Closes the top of a fuse tube, clamps the fuse link's head and passes 100 A from the spring contact above into that head. It is removed by hand at each re-fusing.

Datum: top of the tube's threaded neck, on its axis.
- Neck: M22 x 1.5, threaded for 12 mm down from the datum, then 3 mm of relief to a shoulder.
- Link head: a disc 19.0 ± 0.3 mm across and 2 mm thick, lying on the neck. It must be clamped firmly every time.
- Contact: a strip with a round pressed socket. Its floor is 9.5 mm above the datum, and it narrows from 21 mm at the mouth to 17 mm over a depth of 2 mm. It presses down with 50 to 100 N.
- The cap arrives up to 3.6 mm off-centre, and must ride out of the socket when the holder is pulled sideways.
- Fault gas presses from below; no vent at the top.
- Outdoors; 20,000 a year.

Everything here is round, so the cap is turned from free-cutting brass bar and silvered for the contact.

The crown is a 45° cone with a flat top 12.6 mm across. In the socket's 21 mm mouth it may arrive 4.2 mm off-centre and still enter. The same cone lifts the contact when the holder is pulled out. The crown is 4 mm high against a 2 mm socket, so the cap's shoulder stays 2 mm clear of the strip.

The cavity is 13.5 mm deep. With a 2 mm link head on the neck, the cap's lower edge stops 3.5 mm above the neck's shoulder, so it always tightens on the head and never on the ferrule. A 3 mm relief, 22.4 mm across, ends the thread and leaves room round the head.

The top is solid and 7.5 mm thick, so fault gas can only leave at the tube's bottom. An outside of 28 mm is wide enough for a hand, but smooth silvered brass slips in a wet or greasy glove: the link's head may be left loose and run hot, or the cap may not come off. So the 15 mm between the chamfers of the outside carry a straight knurl, whose ridges lie across the hand's turn: 88 grooves, 1 mm apart and 0.4 mm deep, which run out through the chamfers. They leave 2.4 mm of wall round the relief. The knurl is rolled up to the full 28 mm before the cavity is bored, so that the rolls don't squeeze the thread.

CAD program (build123d, mm):

```python
"""Cap, upright. The origin is on its axis at the lower edge, 11.5 mm below the top of the neck when it is tight on a 2 mm link head."""

from build123d import *

ARM_Z = 178
ARM_T = 10
ARM_FACE = ARM_Z + ARM_T
SEAT_H = 2
CROWN_D = 12.6
CROWN_H = 4
CONTACT_DROP = 31.5
HOOD_T = 3
UPPER_Z = 98
UPPER_H = 39
THREAD_D = 22
RELIEF = 3
NECK_H = 15
BUTTON_T = 2
CAP_D, CAP_H, CAP_RELIEF_D = 28, 21, 22.4
KNURL_GROOVES, KNURL_DEPTH = 88, 0.4  # straight, 1 mm apart
CAP_Z = ARM_FACE + HOOD_T - CONTACT_DROP + SEAT_H - CAP_H
NECK_TOP = UPPER_Z + UPPER_H + NECK_H
CAP_DEPTH = NECK_TOP + BUTTON_T - CAP_Z


def outline(corners):
    """A polygon with rounded corners."""
    face = Face(Wire.make_polygon([corner[:2] for corner in corners]))
    for x, y, radius in (corner for corner in corners if len(corner) == 3):
        face = face.fillet_2d(radius, [face.vertices().sort_by_distance((x, y, 0))[0]])
    return face


shoulder, r = CAP_H - CROWN_H, CAP_D / 2
with BuildPart() as cap:
    with BuildSketch(Plane.XZ):
        add(outline([(THREAD_D / 2, 0), (r - 1, 0), (r, 1), (r, shoulder - 1), (r - 1, shoulder), (CROWN_D / 2 + CROWN_H, shoulder), (CROWN_D / 2, CAP_H), (0, CAP_H),
                     (0, CAP_DEPTH), (CAP_RELIEF_D / 2, CAP_DEPTH), (CAP_RELIEF_D / 2, CAP_DEPTH - RELIEF), (THREAD_D / 2, CAP_DEPTH - RELIEF)]))
    revolve(axis=Axis.Z)
    groove = KNURL_DEPTH * 2 ** 0.5  # side of a square that stands on its corner
    with BuildSketch(), PolarLocations(r, KNURL_GROOVES, 180 / KNURL_GROOVES):  # knurl for a gloved hand
        Rectangle(groove, groove, rotation=45)
    extrude(amount=shoulder, mode=Mode.SUBTRACT)

result = cap.part
```
